One pulley design is to serve five places on a robot: three small motors and two driven shafts. At 150 robots that makes 750 a year.

Each shaft is 8 mm in diameter, with a key 3 mm wide standing 1.2 mm proud. The belts are HTD 3M, 6 mm wide, and are put on sideways together with a motor. The motors' frames are 40 mm square, and the pulley should stay inside that outline. The two pulleys of a drive can be turned to face opposite ways.

One of the driven shafts runs in a 688 bearing, and there the pulley's back sits directly against it. The inner ring is 10.6 mm across and turns with the shaft; the outer ring stands still, flush with the inner. In the other four places at least 3 mm is free between the teeth and whatever lies behind the pulley.

Torque peaks at 0.8 N m and speed at 5,500 rpm. The pulleys run dry under covers.

With 36 teeth and a flange of 39 mm, the pulley just stays within the motor's outline. The pitch radius is 17.2 mm, so 0.8 N m means a belt pull of 47 N, light work for 6061 aluminium.

Only one edge has a flange. The belt goes on from the open side, and the second pulley of the drive, turned the other way, guides the other edge. The teeth are 7 mm long for a 6 mm belt.

On the back is a hub 10.5 mm across that stands out 0.7 mm. Against the 688 bearing it touches the inner ring alone and keeps the flange off the ring that stands still. In the other places flange and hub take 2.5 of the 3 mm behind the teeth, so the hub does no harm, and one part serves all five.

An M3 set screw, 6 mm long, bears on the shaft opposite the key and lies deep below a groove. The blank is turned; the teeth are milled and tumbled.

The model, in CadQuery:

```python
"""Wrist pulley."""

import math
import cadquery as cq

KEY_WIDTH, KEY_HIGH = 3, 1.2
KEY_ROOM = 0.3
BELT_OFFSET, BELT_DEPTH, BELT_ROOT, BELT_TIP, BELT_FACE = 0.38, 1.3, 0.92, 0.3, 7
HTD_FLANK = 7  # degrees
PITCH, TEETH, BORE, HUB, SCREW = 3, 36, 8, 0.7, 3
PULLEY_FLANGE, PULLEY_RIM, PULLEY_HUB_D, PULLEY_STOCK = 1.8, 2.5, 10.5, 0.15
BORE_LEAD_IN = 0.3


def tooth_pitch(r):
    """One pitch of the rim about the groove on +X, anticlockwise from the middle of a tooth: points, each with the radius of the arc that ends there; the root's is negative."""
    lean, half = math.radians(HTD_FLANK), math.pi / TEETH
    along = cq.Vector(math.cos(lean), math.sin(lean))
    off = cq.Vector(-math.sin(lean), math.cos(lean))
    root = cq.Vector(r - BELT_DEPTH + BELT_ROOT, 0)
    foot = root + off * (BELT_ROOT + BELT_TIP)
    reach = foot.dot(along)
    tip = foot + along * (math.sqrt(reach**2 + (r - BELT_TIP) ** 2 - foot.Length**2) - reach)  # the centre of the tip's radius
    side = [root + off * BELT_ROOT, tip - off * BELT_TIP, tip.normalized() * r, cq.Vector(r * math.cos(half), r * math.sin(half))]
    points = [(p.x, -p.y) for p in side[::-1]] + [(p.x, p.y) for p in side]
    return list(zip(points, (0, r, BELT_TIP, 0, -BELT_ROOT, 0, BELT_TIP, r)))


def turn(point, angle):
    """The point turned about the origin, in radians."""
    (x, y), c, s = point, math.cos(angle), math.sin(angle)
    return (x * c - y * s, x * s + y * c)


r = round(PITCH * TEETH / math.tau - BELT_OFFSET, 2)
d = 2 * (r + PULLEY_STOCK)
rim = round(d + 2 * PULLEY_RIM)
back = -PULLEY_FLANGE
bottom = back - HUB

# half section, as (diameter, level)
section = [
    (PULLEY_HUB_D, bottom),
    (PULLEY_HUB_D, back),
    (rim, back),
    (rim, -0.5),
    (d + 1.7, 0),
    (d, 0),
    (d, BELT_FACE - 0.4),
    (d - 0.8, BELT_FACE),
    (BORE + 2 * BORE_LEAD_IN, BELT_FACE),
    (BORE, BELT_FACE - BORE_LEAD_IN),
    (BORE, bottom + BORE_LEAD_IN),
    (BORE + 2 * BORE_LEAD_IN, bottom),
]
wheel = (
    cq.Workplane("XZ")
    .polyline([(diameter / 2, z) for diameter, z in section])
    .close()
    .revolve(360, (0, 0, 0), (0, 1, 0))
)

# the space around the teeth
pitch = tooth_pitch(r)
grooves = cq.Workplane("XY").circle(r + PULLEY_RIM).moveTo(*turn(pitch[0][0], 0))
for k in range(TEETH):
    for point, radius in pitch[1:]:
        end = turn(point, math.tau * k / TEETH)
        grooves = grooves.radiusArc(end, -radius) if radius else grooves.lineTo(*end)
grooves = grooves.close().extrude(BELT_FACE)

# what a broach takes out of the hub, on +X
keyway = (
    cq.Workplane("XY", origin=(0, 0, -5))
    .box(BORE / 2 + KEY_HIGH + KEY_ROOM, KEY_WIDTH, 25, centered=(False, True, False))
)

screw = cq.Workplane("YZ", origin=(0, 0, BELT_FACE / 2)).circle(SCREW / 2).extrude(-r - 0.5)  # set screw

result = wheel.cut(grooves).cut(keyway).cut(screw)
```
